Between the lift servo and the neck of a robot's camera mast we need a link that swings through 90 degrees.

Datum: the lift axis, at the middle of the mast, with the mast upright. On the left, the servo's horn ends in a flat face at Y 25, 20 mm across, with four M3 threads on a 14 mm circle and a screw head in the middle. On the right, a fixed brass bush 6 mm across runs from Y -22.8 to -27.8, where its flange starts. The neck stands on top, its foot at Z 42.5, and takes four M3 screws from below on a 14 mm circle.

The servo and its cradle lie between, up to Z 12. The cradle also stops the link 4 degrees past each end of its swing: behind the left arm, 12.3 mm from the axis and up to Z 18, and under both arms when they lie forward, 11.9 mm below the axis and up to 12 mm ahead of it. The whole turns in a well of 34.5 mm radius whose centre is 7 mm behind the axis. Mast and head weigh 0.5 kg; the servo can push with 2 N m, on the left side only. It sits in the open, in drips. 100 a year.

The link has to straddle the servo and join two pivots to a flat top. That is a U, and 5052 sheet, laser-cut and bent twice, makes it in one piece.

It is 54 mm wide outside. The left arm then lies flat on the horn, and the right arm runs on the bush between cradle and flange with play at both sides. At 22 mm width the upright fork's corners stay 32.4 mm from the pan axis, inside the well, and the arms' edges meet the cradle's stops at the 4 degrees asked. The arms end in half circles round the axis, so they swing without a corner dipping.

All of the servo's 2 N m goes up the left arm. In 2 mm sheet, at a 3.2 mm hole, that is 2,000 / 161 = 12 MPa. The flat top then carries it to the neck's screws in twist, which is harder on it: up to 2,000 / (0.314 x 22 x 2²) = 72 MPa in shear. 5052-H32 yields at about 110 MPa in shear, so it holds. Stiffness matters more, and the closed top lets the right arm share the weight, though none of the torque, as that arm turns freely on its bush.

Both arms carry the same holes: 6.2 mm on the axis, for bush and screw head, the horn's four, and two more above.

The part in build123d (millimetres):

```python
"""Lift bracket."""

from math import cos, radians, sin
from build123d import *

ADD, CUT = Mode.ADD, Mode.SUBTRACT
X, Y, Z = Vector(1, 0, 0), Vector(0, 1, 0), Vector(0, 0, 1)
SIDES = (1, -1)  # left, right
M3_CLEAR = 3.4
SHEET_T = 2
BEND_R = 2
HORN_PCD = 14
HORN_HOLES = [(HORN_PCD / 2 * cos(radians(a)), HORN_PCD / 2 * sin(radians(a))) for a in range(0, 360, 90)]
FORK_W, FORK_HALF, FORK_TOP, FORK_HOLES = 22, 27, 42.5, (16, 30)
BUSH_D = 6


def boss(at, along, d, length, mode=ADD):
    with Locations(Plane(at, z_dir=along)):
        Cylinder(d / 2, length, align=(Align.CENTER, Align.CENTER, Align.MIN), mode=mode)


def bore(at, along, d, depth):
    boss(at, along, d, depth, CUT)


def folded(line, plane):
    """The section of a bent sheet about its middle line."""
    with BuildSketch(plane) as section:
        with BuildLine():
            FilletPolyline(*line, radius=BEND_R + SHEET_T / 2)
        trace(line_width=SHEET_T)
    return section.sketch


def channel(half, low, top):
    """The middle line of a sheet bent to a U, from its outside sizes."""
    y, z = half - SHEET_T / 2, top - SHEET_T / 2
    return [(-y, low), (-y, z), (y, z), (y, low)]


FORK_LINE = channel(FORK_HALF, 0, FORK_TOP)
SCREW_WAY = 6.5

with BuildPart() as fork:
    extrude(folded(FORK_LINE, Plane.YZ.offset(-FORK_W / 2)), amount=FORK_W, dir=X)
    for side in SIDES:
        boss((0, side * FORK_HALF, 0), -side * Y, FORK_W, SHEET_T)
    bore((0, -FORK_HALF, 0), Y, BUSH_D + 0.2, SHEET_T)
    bore((0, FORK_HALF, 0), -Y, SCREW_WAY - 0.3, SHEET_T)
    for a, b in HORN_HOLES:
        bore((a, -FORK_HALF, b), Y, 3.2, 2 * FORK_HALF)
        bore((a, b, FORK_TOP), -Z, M3_CLEAR, SHEET_T)
    for height in FORK_HOLES:
        bore((0, -FORK_HALF, height), Y, 3.2, 2 * FORK_HALF)

result = fork.part
```
